Inside the finger area of a ballpoint pen, one hard tube joins nose, soft grip and barrel and lets the refill's 4.3 mm wide ears pass. Taking the nose's rear flange face as zero and backward as positive, the nose has a stop face at -1.5 mm, 5.7 to 7.1 mm across, and a sleeve of 8.2 mm bore reaching to 8 mm, with two 100° arcs of an 8 x 1.5 right-hand buttress thread in its second turn; the grip fills 0 to 33 mm, with a 9.1 mm bore from 8.8 mm on; the barrel begins at 34 mm, its bore 10.8 mm narrowing by 0.5° a side, with a groove 0.1 mm deep 12.85 mm inside and two opposite ribs, 0.9 mm wide and 0.5 mm high, from 8.5 mm inside. It sees 6.7 N of pull and 0.2 N m of twist, the bore varies by ±0.05 mm, and 2,000,000 are needed yearly.

The hard part is the barrel joint. With ±0.05 mm on this piece as well, the fit scatters by 0.2 mm, more than a solid press fit in a thin tube should absorb. So the 15 mm spigot is solid for 8 mm, which guides: 0.04 mm clear as drawn, at most 0.06 mm tight. Four fingers behind it press 0.1 mm tight and carry a 0.1 mm bead. Their 1.3 mm slits take the barrel's ribs with 0.2 mm a side.

It is moulded in ABS; a split cavity forms thread and bead, and a core drawn out backward the bore and slits. The neck is 6.9 mm across under four turns of thread: the nose holds on the second, and the last two steady its sleeve. A 4.9 mm bore passes the ears and leaves about 0.9 mm of wall. Behind the neck the tube is 9.4 mm, which stretches the grip by 3%, and a ring 12.2 mm across and 1 mm long separates grip from barrel.

The part in FreeCAD (millimetres):

```python
"""Grip tube."""

from math import radians, tan
import FreeCAD as App
import Part
from FreeCAD import Vector

WALL, DRAFT_ANGLE, LEAD_IN, ROOT_R = 0.9, 0.6, 0.3, 0.2
PLAY = 0.15
CLOSE_PLAY = 0.1
GATE_SINK = 0.8
DRAFT = tan(radians(DRAFT_ANGLE))
EAR_R = 2.15
SLEEVE_L = 8
PILOT_L = 1.5
THREAD_R, THREAD_DEPTH, PITCH, TURNS, THREAD_FROM = 4, 0.55, 1.5, 4, 0.95
RIDGE_ROOT = 1
RIDGE_CREST = 0.45
NECK_R, NECK_L = THREAD_R - THREAD_DEPTH, SLEEVE_L + GATE_SINK  # the sleeve's gated end stands free
GRIP_L = 33
RING_L = 1
RING_R = 6.1
TUBE_R = 4.7
TUBE_CONE_L = 3.5
SEAT_R, SEAT_L, BORE_DRAFT_ANGLE = 5.4, 15, 0.5
SEAT_TIGHT = 0.05
SOLID_L, SOLID_PLAY = 8, 0.02  # the spigot's solid part guides; its four fingers press, and take up the band
BEAD_AT, BEAD_H = 13, 0.1  # a bead backs that fit up; its ramp runs to the spigot's end
FINGERS = 4
FINGER_GAP = 1.3
CATCH_ANGLE = 55
CATCH_CREST = 0.5
TEETH = 8
STEP = 360 / TEETH

AXIS = Vector(0, 0, 1)


def outline(points):
    """The closed wire through these (x, z) points."""
    corners = [Vector(x, 0, z) for x, z in points]
    return Part.makePolygon(corners + corners[:1])


def turned(points, seam=0):
    """The solid that this outline sweeps around the Z axis, with its seam at this angle."""
    return Part.Face(outline(points)).revolve(Vector(), AXIS, 360).rotated(Vector(), AXIS, seam)


def corner(solid, point):
    """Selects the round edges of a turned solid that run through this (r, z) point."""
    r, z = point
    return [e for e in solid.Edges if isinstance(e.Curve, Part.Circle)
            and abs(e.Curve.Radius - r) < 1e-5 and abs(e.Curve.Center.z - z) < 1e-5]


def seat_r(depth):
    """The barrel's bore, so far in from either end."""
    return SEAT_R - depth * tan(radians(BORE_DRAFT_ANGLE))


def ridge():
    """The thread, with its square flank at THREAD_FROM"""
    sunk_r, z = NECK_R - LEAD_IN, THREAD_FROM
    helix = Part.makeHelix(PITCH, TURNS * PITCH, NECK_R)
    helix.translate(Vector(0, 0, z))
    profile = outline([(sunk_r, z), (THREAD_R, z), (THREAD_R, z - RIDGE_CREST), (NECK_R, z - RIDGE_ROOT),
                       (sunk_r, z - RIDGE_ROOT)])
    return Part.Wire(helix.Edges).makePipeShell([profile], True, True)


def spigot_slit():
    """A slit right across the end of the grip tube's spigot, to part it into fingers"""
    foot, half = GRIP_L + RING_L + SOLID_L, FINGER_GAP / 2
    top, top_half = foot + SEAT_L, half + DRAFT * SEAT_L
    face = Part.Face(outline([(-half, foot), (half, foot), (top_half, top), (-top_half, top)]))
    face.translate(Vector(0, -2 * RING_R, 0))
    slit = face.extrude(Vector(0, 4 * RING_R, 0))
    foot_edges = [e for e in slit.Edges
                  if e.Length > RING_R and all(abs(v.Z - foot) < 1e-5 for v in e.Vertexes)]
    return slit.makeFillet(2 * ROOT_R, foot_edges)


shoulder, throat_r, cone_to = GRIP_L + RING_L, EAR_R + 2 * PLAY, NECK_L + TUBE_CONE_L
throat_top = (throat_r + DRAFT * (NECK_L + PILOT_L), NECK_L)
ring_foot, spigot_foot = (TUBE_R + DRAFT * (GRIP_L - NECK_L), GRIP_L), (SEAT_R - SOLID_PLAY, shoulder)
end, press_r = shoulder + SEAT_L, seat_r(BEAD_AT) + SEAT_TIGHT
bead_z = shoulder + BEAD_AT

# the thread runs in on a chamfer
run_in_z = THREAD_FROM - CLOSE_PLAY
run_in = turned([
    (NECK_R - PITCH, run_in_z - PITCH), (NECK_R + PITCH, run_in_z - PITCH),
    (NECK_R + PITCH, run_in_z + PITCH),
])
thread = ridge().cut(run_in)

# its neck passes the X20 refill's ears
neck = turned([
    (throat_r + LEAD_IN / 2, -PILOT_L), (NECK_R - LEAD_IN / 2, -PILOT_L), (NECK_R, LEAD_IN - PILOT_L),
    (NECK_R, NECK_L), throat_top, (throat_r, LEAD_IN - PILOT_L),
])

# the bead rises from the fingers' slope
solid_end_r = seat_r(SOLID_L) - SOLID_PLAY
finger_slope = (press_r - solid_end_r) / (BEAD_AT - SOLID_L)
bead_rise = BEAD_H / (tan(radians(CATCH_ANGLE)) - finger_slope)
bead_foot = (press_r - finger_slope * bead_rise, bead_z - bead_rise)

grip = turned([
    (TUBE_R, NECK_L), ring_foot, (RING_R, GRIP_L), (RING_R, shoulder), spigot_foot,
    (solid_end_r, shoulder + SOLID_L), bead_foot, (press_r + BEAD_H, bead_z),
    (press_r + BEAD_H, bead_z + CATCH_CREST), (press_r - BEAD_H, end),
    (TUBE_R - WALL + DRAFT * (end - NECK_L), end), (TUBE_R - WALL, cone_to), throat_top,
], seam=STEP)
grip = grip.makeFillet(ROOT_R, corner(grip, ring_foot) + corner(grip, spigot_foot))

tube = neck.fuse(grip)
tube = tube.makeFillet(ROOT_R / 2, corner(tube, (NECK_R, NECK_L)))
tube = tube.fuse(thread)
for i in range(FINGERS // 2):
    tube = tube.cut(spigot_slit().rotated(Vector(), AXIS, STEP + i * 360 / FINGERS))

result = tube
Part.show(result)
```
